- Upright of the left column of a gantry loader; it carries one end of the beam.
- Datum: top of the base plate, on the column's axis; x runs along the beam, y to the rear.
- Base plate: 340 mm in x, from y -365 to 315. Levelling screws with 36 mm nuts stand at x ±135, y -325 and 275.
- Top plate: underside at z 1,722, 290 mm in x, from y -200 to 90. Screws are driven from below at y -174 and need 15 mm round their axes.
- Load: 2.3 kN downward at y -140. In an emergency stop, 750 N along x at z 1,837.
- The beam may give way by 1 mm at most under that stop.
- Indoors, with coolant mist.
- 60 a year.

Stiffness decides this part. I treat the column as a cantilever, with no help from the beam. Square tube of 150 × 8 has a second moment of about 14.7 million mm⁴, so 750 N at 1,837 mm moves the top by 750 × 1,837³ / (3 × 210,000 × 14.7 million) = 0.5 mm. A 100 × 5 tube would move about 2.6 mm. Stress is no issue: 750 × 1,837 / 196,000 = 7 MPa, and the downward load adds about 2.

The tube reaches 75 mm from its axis, which leaves the levelling nuts and the front screws free. S235 welds well to both plates, and its flat sides give gussets a straight seat. The piece is sawn to 1,722 mm with square ends and has no holes. It weighs about 60 kg and is painted after welding, against the mist.

The part in FreeCAD (millimetres):

```python
"""Left column tube."""

import FreeCAD as App
import Part
from FreeCAD import Vector

TUBE, TUBE_WALL, TUBE_R = 150, 8, 12  # columns and beam
PLATE = 20
BASE_Z = 28
CAP_Z = 1770
COLUMN_L = CAP_Z - BASE_Z - PLATE


def rounded_bar(size, radius, length):
    bar = Part.makeBox(size, size, length, Vector(-size / 2, -size / 2, 0))
    upright = [e for e in bar.Edges if e.BoundBox.ZLength > length / 2]
    return bar.makeFillet(radius, upright)


def square_tube(size, wall, radius, length):
    """Along z from 0."""
    outer = rounded_bar(size, radius, length)
    inner = rounded_bar(size - 2 * wall, radius - wall, length)
    return outer.cut(inner)


result = square_tube(TUBE, TUBE_WALL, TUBE_R, COLUMN_L)
Part.show(result)
```
